For quick divisions, a dividing head's spindle is located by a spring-loaded part that drops into a notched plate. Distances run outward from the spindle's axis.

- Plate: rim at 72 mm; notch flanks 15° each side, 8.28 mm apart at the rim, root at 66 mm.
- Mask: 3 mm sheet behind the plate, starting 4.5 mm behind this part's axis. Where solid, it must keep this part out.
- Guide: 14 mm bore, from 76 mm outward.
- Crank shaft: 24 mm thick, parallel to the spindle at 108 mm and 2.5 mm to one side of this part's axis, its end face 5.2 mm in front of this part's axis. Its 5 mm pin, 3 mm long on an 8 mm throw, withdraws this part. Withdrawn, the pin rests 15° past its outermost point, on that same side; thrown back, it turns 86° through that point.
- The crank may be thrown back before a notch arrives.
- Spring at the outer end: 11 mm outside, 7.4 mm inside, 98 N seated, 186 N withdrawn.
- Unbalanced work puts 35 N m on it until clamping.
- Chips, coolant, oil; 600 a year.

The plunger locates the spindle at every quick division, so fit and wear matter most. It is turned from 42CrMo4, milled, nitrided and ground to 13.99 mm for its 14 mm bore.

The tip is a wedge of 15° each side, 6.4 mm wide at its end. It seats on the flanks 2.5 mm short of the root, without play there. Unbalanced work pushes sideways with 35 / 0.070 = 500 N. At a friction of 0.1 that drives the wedge back with 500 × tan 9.3° = 82 N, less than the spring's 98 N. The wedge spans the full diameter, so it also meets the mask.

A 4.5 mm stroke clears the rim by 1 mm.

A flat under the crank shaft stops the plunger from turning. The pin's slot is 10.5 mm long, so the crank can return while the tip still rides on the rim. A 7.5 mm peg grips the spring.

The spring sets the flat's height. With the plunger seated it starts at 116 mm, under a shaft that reaches to 120 mm, and its 5.5 mm radius runs 0.3 mm into an end face at 5.2 mm, which can hold the wedge off its flanks. The crank shaft's designer is therefore asked to move that end face from 5.2 to 6 mm in front of the plunger's axis, its pin still 3 mm long. The pin's hole becomes 0.8 mm shallower, to stay clear of the slot that limits the shaft's turn. The spring then clears the end face by 0.5 mm, and the plunger's flat, at 5.8 mm, by 0.2 mm. The two pieces change together, for this flat doesn't pass under an end face at 5.2 mm.

The model, in FreeCAD:

```python
"""Plunger. Z runs outward from the tip's end, which seats 68.5 mm from the spindle's axis; X points to the front."""

from math import cos, radians, tan
import FreeCAD as App
import Part
from FreeCAD import Vector

FIT = 0.01
DOWEL_D = 5
PLUNGER_D = 14
PLUNGER_L = 47.5
TIP_U, TIP_W, TIP_L, TIP_ANGLE, STROKE = 68.5, 6.4, 8, 15, 4.5
FLAT_X = 5.8  # 0.2 under the crank shaft's end face, which is asked for at 6 to clear the spring
FLAT_FROM = 21
CRANK_IN = 3
SPRING_PEG = (7.5, 3)
PIVOT_U = 108
THROW = 8
PAST_CENTRE = 15
CRANK_U = PIVOT_U + THROW * cos(radians(PAST_CENTRE))
LOST_MOTION = 5.5  # the crank pin stands back so far, and the spring seats the plunger without turning the shaft
SLOT_X, SLOT_TO, SLOT_W = FLAT_X - CRANK_IN - 0.5, CRANK_U + DOWEL_D / 2 - TIP_U - STROKE, DOWEL_D + LOST_MOTION


def polygon(points):
    """A face from its corners."""
    return Part.Face(Part.makePolygon(points + points[:1]))


def plunger_section():
    """The half section of the turned piece, with its chamfers."""
    r, peg, top = (PLUNGER_D - FIT) / 2, SPRING_PEG[0] / 2, PLUNGER_L + SPRING_PEG[1]
    corners = [
        (0, 0),
        (r - 0.3, 0), (r, 0.3),
        (r, PLUNGER_L - 0.5), (r - 0.5, PLUNGER_L),
        (peg, PLUNGER_L),
        (peg, top - 0.5), (peg - 0.5, top),
        (0, top),
    ]
    return polygon([Vector(x, 0, z) for x, z in corners])


def wedge(z):
    """Half the width of the plunger's tip, z behind its end."""
    return TIP_W / 2 + z * tan(radians(TIP_ANGLE))


plunger = plunger_section().revolve(Vector(0, 0, 0), Vector(0, 0, 1), 360)
# the seam is turned to the side, where the wedge cuts the tip's chamfer away and the flat's edge is well clear
plunger = plunger.rotated(Vector(0, 0, 0), Vector(0, 0, 1), 90)

for side in (-1, 1):  # the wedge that enters a notch
    corners = [(side * TIP_W / 2, 0), (side * wedge(TIP_L), TIP_L), (side * PLUNGER_D, TIP_L), (side * PLUNGER_D, 0)]
    cheek = polygon([Vector(-PLUNGER_D, y, z) for y, z in corners])
    plunger = plunger.cut(cheek.extrude(Vector(2 * PLUNGER_D, 0, 0)))

for x, z, length in ((FLAT_X, FLAT_FROM, PLUNGER_L), (SLOT_X, SLOT_TO - SLOT_W, SLOT_W)):
    # the flat under the index shaft, and the slot for its crank pin
    plunger = plunger.cut(Part.makeBox(PLUNGER_D, PLUNGER_D, length, Vector(x, -PLUNGER_D / 2, z)))

result = plunger.removeSplitter()
Part.show(result)
```
